Two columns of four drawers hang side by side in a cabinet. This upright panel between them carries their inner runners and props the deck above.

- Heights count from the cabinet's base, depths from its front.
- The bottom's upper face is at 22 mm, with a groove 6 mm deep. The deck's underside is at 323 mm, with a groove 4 mm deep.
- The back panel is at 444 mm. A 6 mm strip, from 59 to 65 mm, covers the front edge.
- Drawer sides pass 10.5 mm either side of the centre plane.
- Runners are 365 × 18 × 8 mm with round ends, four a side. They are centred at 58.25, 133.25, 208.25 and 283.25 mm high and 255.5 mm deep. Their outer faces must be 14.4 mm from the centre plane.
- Each runner has two 3 × 16 mm screws, 130 and 150 mm from its middle.
- Load: up to 40 N down at a runner's front and 125 N from the deck.
- 20 a year, for a heated room.

The drawers leave 21 mm between them. An 18 mm plywood panel fills that with 1.5 mm of air on each side, and it keeps its size as humidity changes. It is 311 mm high and 379 mm deep, which fills both grooves and reaches the back.

Each runner lies in a routed recess 2.6 mm deep, which sets its face 14.4 mm from the centre. The recess also carries the drawer's weight on its lower edge, so the screws only hold the runner in. Between opposite recesses 12.8 mm of wood remains.

The screw pilots run 11.1 mm deep from each face. Two in line would meet in an 18 mm panel. The runners on one face are therefore turned end for end, which moves their screws 20 mm along from those opposite.

The part in CadQuery (millimetres):

```python
"""Divider, lying flat: x is the height from the cabinet's base, y the depth from its front, and the left face is at z = 0."""

import cadquery as cq

LEFT, RIGHT = -1, 1
FIT = 0.2  # how much longer and wider a recess is than its runner
PILOT = 0.7  # of a wood screw's diameter
CASE_D = 450
BOTTOM_T = 22
BACK_T, DIVIDER_T = 6, 18
FRONT_Y = 50  # the drawer fronts begin here
HOUSING = 6
DECK_HOUSING = 4
LIPPING = 6
INNER_D = CASE_D - BACK_T
ROWS = 4
ROW_PITCH = 75
GAP = 1
FRONT_T = 18
BOX_H = 62
BOX_LIFT = 4
TAIL_L = 10
RUNNER_L, RUNNER_H, RUNNER_T, RUNNER_LET_IN = 365, 18, 8, 3  # waxed
RUNNER_NOSE = 5
RUNNER_PLAY, SIDE_PLAY = 0.5, 0.8  # under each runner, and beside those on the cabinet's sides
DIVIDER_PLAY = 0.4  # the divider's runners stand further out, and keep neighbouring fronts apart
RUNNER_SCREWS, RUNNER_SCREW_L = (-150, 130), 16  # staggered across the divider
BOX_Y = FRONT_Y + FRONT_T
ROW_Z = [BOTTOM_T + GAP + row * ROW_PITCH for row in range(ROWS)]
RUNNER_Y = BOX_Y + RUNNER_NOSE + RUNNER_L / 2
RUNNER_Z = [z + BOX_LIFT + (BOX_H + RUNNER_PLAY) / 2 for z in ROW_Z]
DIVIDER_LET_IN, RUNNER_PILOT = RUNNER_LET_IN - SIDE_PLAY + DIVIDER_PLAY, RUNNER_SCREW_L - RUNNER_T + 0.5
DECK_Z = ROW_Z[-1] + ROW_PITCH
DIVIDER_Y, DIVIDER_Z = BOX_Y - TAIL_L + GAP + LIPPING, (BOTTOM_T - HOUSING, DECK_Z + DECK_HOUSING)


def runner_pilots(hand):
    return [(z, hand * RUNNER_Y - at) for z in RUNNER_Z for at in RUNNER_SCREWS]


def runner_seats(hand, depth):
    """What is cut away for one column of runners."""
    pilots = (
        cq.Workplane("XY")
        .pushPoints(runner_pilots(hand))
        .circle(3 * PILOT / 2)
        .extrude(-depth - RUNNER_PILOT)
    )
    return (
        cq.Workplane("XY")
        .pushPoints([(z, hand * RUNNER_Y) for z in RUNNER_Z])
        .slot2D(RUNNER_L + FIT, RUNNER_H + FIT, 90)
        .extrude(-depth)
        .union(pilots)
    )


divider = (
    cq.Workplane("XY", origin=(DIVIDER_Z[0], DIVIDER_Y, -DIVIDER_T))
    .box(DIVIDER_Z[1] - DIVIDER_Z[0], INNER_D - DIVIDER_Y, DIVIDER_T, centered=False)
    .cut(runner_seats(RIGHT, DIVIDER_LET_IN))
    .cut(
        runner_seats(LEFT, DIVIDER_LET_IN)
        .rotate((0, 0, 0), (1, 0, 0), 180)
        .translate((0, 0, -DIVIDER_T))
    )
)

result = divider
```
